Solder spatter must be kept off two linear rails on the front of a horizontal beam. The beam spans 700 mm between two columns. At each end sits a block, 118 mm high and 24 mm wide, with its upper and lower front edges chamfered 1.5 mm. Take the blocks' front faces and the beam's mid-height as datum.

- M3 threads are in the top and bottom of both blocks, 340 mm from the beam's middle and 7.3 mm behind the datum face.
- A carriage plate travels along the beam and sticks out above and below it. Its front face is 16.8 mm behind the datum face.
- Two bars on that plate reach forward past the cover, 63 mm above and below mid-height, to a head whose back is 13.2 mm ahead of the datum face.
- The rails begin 30.8 mm behind the datum face. A separate rear cover shields them above and below; its edges lie 26.3 mm behind the datum face.

Nothing moving may touch. It is a visible, painted part. We build 300 machines a year.

The moving plate comes out above and below the beam, so the cover can only be held at its ends and must span 700 mm by itself. A shallow channel does that: 1.2 mm DC01, laser-cut, with the top and bottom edges folded back, then powder coated.

It is 699.5 mm long, 0.25 mm short of each column. Inside it is 118 mm high, so it sits on the end blocks. Outside it is 120.4 mm, which leaves 2.8 mm to the bars above and below.

The flanges are 16.5 mm deep over the outside. Their edges then lie 15.3 mm behind the datum face and stop 1.5 mm short of the carriage plate. With the rear cover, that covers as much of the rails as the moving plate allows: an 11 mm slot stays open for it above and below. Four 3.4 mm holes, two in each flange, take the M3 screws, out of sight from the front.

The model, in build123d:

```python
"""Beam front cover.

z = 0 is its outer face, 1.2 mm ahead of the datum face, and z runs back toward the beam. y = 0 is the beam's mid-height, and y runs down.
"""

from itertools import product as combine
from math import hypot, radians, tan
from build123d import *

BACK = (0, 1, 0)
CLEAR = {2: 2.4, 3: 3.4, 4: 4.5, 5: 5.5, 6: 6.6, 8: 9, 16: 17.5}
SHEET_PLAY = 0.5
SKIN = 1.2
SPAN = 700
COLUMN_FRONT = 367
BEAM_H = 118
FRONT_COVER_D = 16.5
COVER_SCREW_X = 340
COVER_SCREW_Y = (375.5, 421)


def pair(pitch, mid=0):
    return mid - pitch / 2, mid + pitch / 2


def grid(*values):
    """Every point that the given coordinates, or lists of them, combine to."""
    return list(combine(*(v if isinstance(v, (list, tuple)) else [v] for v in values)))


def seats(way, points):
    return [Location(Plane(point, z_dir=way)) for point in points]


def outline(corners):
    """A face through corners (x, y) or (x, y, radius)."""
    with BuildSketch() as face:
        Polygon(*(c[:2] for c in corners), align=None)
        for x, y, radius in (c for c in corners if len(c) == 3 and c[2]):
            fillet(face.vertices().sort_by_distance((x, y, 0))[0], radius)
    return face.sketch


def oblong(xs, ys, radius=0):
    return [(xs[0], ys[0], radius), (xs[1], ys[0], radius), (xs[1], ys[1], radius), (xs[0], ys[1], radius)]


def prism(plane, corners, height, mode=Mode.ADD):
    extrude(plane * outline(corners), height, dir=plane.z_dir, mode=mode)


def slab(xs, ys, zs, radius=0, mode=Mode.ADD):
    prism(Plane.XY.offset(min(zs)), oblong(sorted(xs), sorted(ys), radius), abs(zs[1] - zs[0]), mode)


def drill(way, points, d, depth, pointed=False):
    """Holes into the face that looks toward way."""
    with Locations(*seats(way, points)):
        Cylinder(d / 2, depth, align=(Align.CENTER, Align.CENTER, Align.MAX), mode=Mode.SUBTRACT)
        if pointed:
            with Locations((0, 0, -depth)):
                Cone(0, d / 2, d / 2 / tan(radians(70)), align=(Align.CENTER, Align.CENTER, Align.MAX), mode=Mode.SUBTRACT)


def fold(plane, a, b, angle, t, radius=None):
    """Bends the sheet that lies on plane, to the right of the edge a to b. Gives the next wall's plane: x along the edge, y away from it."""
    a, b, normal = plane.from_local_coords(a), plane.from_local_coords(b), plane.z_dir
    lift = normal * (t + (radius or t) if angle > 0 else -(radius or t))
    hinge = (b - a).normalized() * (1 if angle > 0 else -1)
    revolve(Face(Wire.make_polygon([a, b, b + normal * t, a + normal * t])), Axis(a + lift, hinge), abs(angle))
    spin = Axis((0, 0, 0), hinge)
    return Plane(a + lift - lift.rotate(spin, abs(angle)), x_dir=b - a, z_dir=normal.rotate(spin, abs(angle)))


def flange(plane, a, b, angle, t, height):
    """A square flange, height measured over its outside."""
    wall = fold(plane, a, b, angle, t)
    prism(wall, oblong((0, hypot(b[0] - a[0], b[1] - a[1])), (0, height - 2 * t)), t)
    return wall


half, end = BEAM_H / 2 - SKIN, (SPAN - SHEET_PLAY) / 2
with BuildPart() as cover:
    slab((-end, end), (-half, half), (0, SKIN))
    for side in (-1, 1):
        flange(Plane.XY, (-side * end, side * half), (side * end, side * half), 90, SKIN, FRONT_COVER_D)
    drill(BACK, grid(pair(2 * COVER_SCREW_X), BEAM_H / 2 + SKIN, COVER_SCREW_Y[0] - COLUMN_FRONT), CLEAR[3], BEAM_H + 2 * SKIN)

result = cover.part
```
